At each end of a kit toy's crossbar, an arm has to stand out at a right angle and come off again for other models. Measured from the crossbar's front face, which is 5 mm high with 1.8 mm screw pilots 7.5 mm to either side of the arm's centreline, the arm is 6.5 mm wide and 5 mm high, its root lies 9 mm out, and an upright 1.8 mm pilot crosses it at 11.5 mm; the kit's tapping screws are 2.3 mm with 4.4 mm heads, and its plain holes are 2 mm at 5 mm pitch. The whole toy may hang from the arm's far end, 1.5 N at 105 mm from the crossbar, and 100,000 joiners are needed a year for indoor use.

A 20 × 5 × 2 mm flange takes two screws into the crossbar. A stem leads from it to a socket that holds 8 mm of the arm. ABS is moulded, with a side pin for the screw hole underneath.

The innermost 3 mm of the socket are 0.08 mm smaller than the arm and grip it. The rest is drafted, so the arm starts easily. A screw from below locks it. Its head sits in a 4.7 mm well on 1.5 mm of wall.

Lifting gives 1.5 N × 105 mm = 158 N mm at the stem. The stem is cored from behind to 1.3 mm walls, to avoid a thick lump, and keeps about 36 mm³ of section: 4 MPa. The flange's screws, 2.5 mm from its edge, share 158 / 2.5 = 63 N, which bends each ear beside the stem with up to 32 N × 2.8 mm / 3.3 mm³ = 27 MPa. That is the weakest place. The core stops 1.8 mm short of the arm's root, and that wall ties the socket's four sides to the stem.

Two spare ears at the mouth, with 2 mm holes 15 mm apart, take further kit pieces.

The part in CadQuery (millimetres):

```python
"""Corner joiner. Z = 0 is the crossbar's front face, Z runs out along the arm, and Y is up."""

from math import radians, tan
import cadquery as cq

DRAFT = 1
FINE_DRAFT = 0.5
LEAD_IN = 0.3
GRID = 5
SCREW_CLEAR = 2.5
SCREW_WELL = 4.7
PLATE_HOLE = 2
BAR_H = 5
BAR_D = 6.5
JOINER_L, JOINER_W, SOCKET_H, SOCKET_L = 17, 9.4, 10, 9.5
SOCKET_GRIP, SOCKET_LAND, STEM_WALL = 0.08, 3, 1.3
SOCKET_BACK = 1.5  # the wall behind the arm's root, which ties the socket to the stem
SOCKET_FLOOR = JOINER_L - SOCKET_L + SOCKET_BACK
EAR_T, EAR_SPAN, EAR_HOLES = 2, 4 * GRID, 3 * GRID
LOCK_IN, LOCK_WALL = 2.5, 1.5  # a screw from below locks the arm, so far from its root
LOCK_Z = SOCKET_FLOOR + LOCK_IN


def lean(height, draft=FINE_DRAFT):
    return height * tan(radians(draft))


socket_start = JOINER_L - SOCKET_L

# Flange on the crossbar
joiner = (
    cq.Workplane("XY")
    .rect(EAR_SPAN, BAR_H)
    .extrude(EAR_T)
    .edges("|Z")
    .fillet(0.8)
    .faces(">Z")
    .workplane(origin=(0, 0, EAR_T))
    .rarray(EAR_HOLES, 1, 2, 1)
    .hole(SCREW_CLEAR)
)

# Stem and socket
for start, end, height in ((EAR_T, socket_start, BAR_H), (socket_start, JOINER_L, SOCKET_H)):
    joiner = joiner.union(
        cq.Workplane("XY", origin=(0, 0, start))
        .rect(JOINER_W - 2 * lean(start), height)
        .workplane(offset=end - start)
        .rect(JOINER_W - 2 * lean(end), height + 2 * lean(end - start))
        .loft(ruled=True)
    )

# Spare ears at the mouth
ears = (
    cq.Workplane("XY", origin=(0, 0, JOINER_L - EAR_T))
    .rect(BAR_H, EAR_SPAN)
    .extrude(EAR_T)
    .edges("|Z")
    .fillet(0.8)
    .faces(">Z")
    .workplane(origin=(0, 0, JOINER_L))
    .rarray(1, EAR_HOLES, 1, 2)
    .hole(PLATE_HOLE)
)
joiner = joiner.union(ears)

# Seat of the arm: a land that grips, and a drafted mouth
seat_w, seat_h = BAR_D - SOCKET_GRIP, BAR_H - SOCKET_GRIP
mouth_l = JOINER_L - SOCKET_FLOOR - SOCKET_LAND
land = cq.Workplane("XY", origin=(0, 0, SOCKET_FLOOR)).rect(seat_w, seat_h).extrude(SOCKET_LAND)
mouth = (
    cq.Workplane("XY", origin=(0, 0, SOCKET_FLOOR + SOCKET_LAND))
    .rect(seat_w, seat_h)
    .workplane(offset=mouth_l)
    .rect(seat_w + 2 * lean(mouth_l), seat_h + 2 * lean(mouth_l))
    .loft(ruled=True)
)
joiner = joiner.cut(land).cut(mouth)
joiner = joiner.edges(
    cq.selectors.BoxSelector((-4, -4, JOINER_L - 0.1), (4, 4, JOINER_L + 0.1))
).chamfer(LEAD_IN)

# Hole and head well of the lock screw, underneath
for diameter, start in ((SCREW_CLEAR, 0), (SCREW_WELL, BAR_H / 2 + LOCK_WALL)):
    joiner = joiner.cut(
        cq.Workplane("XZ", origin=(0, -start, LOCK_Z)).circle(diameter / 2).extrude(SOCKET_H)
    )

# The stem is cored from behind
core = (
    cq.Sketch()
    .rect(JOINER_W - 2 * STEM_WALL, BAR_H - 2 * STEM_WALL)
    .vertices()
    .fillet(0.5)
)
joiner = joiner.cut(
    cq.Workplane("XY").placeSketch(core).extrude(SOCKET_FLOOR - STEM_WALL - 0.5, taper=DRAFT)
)

result = joiner
```
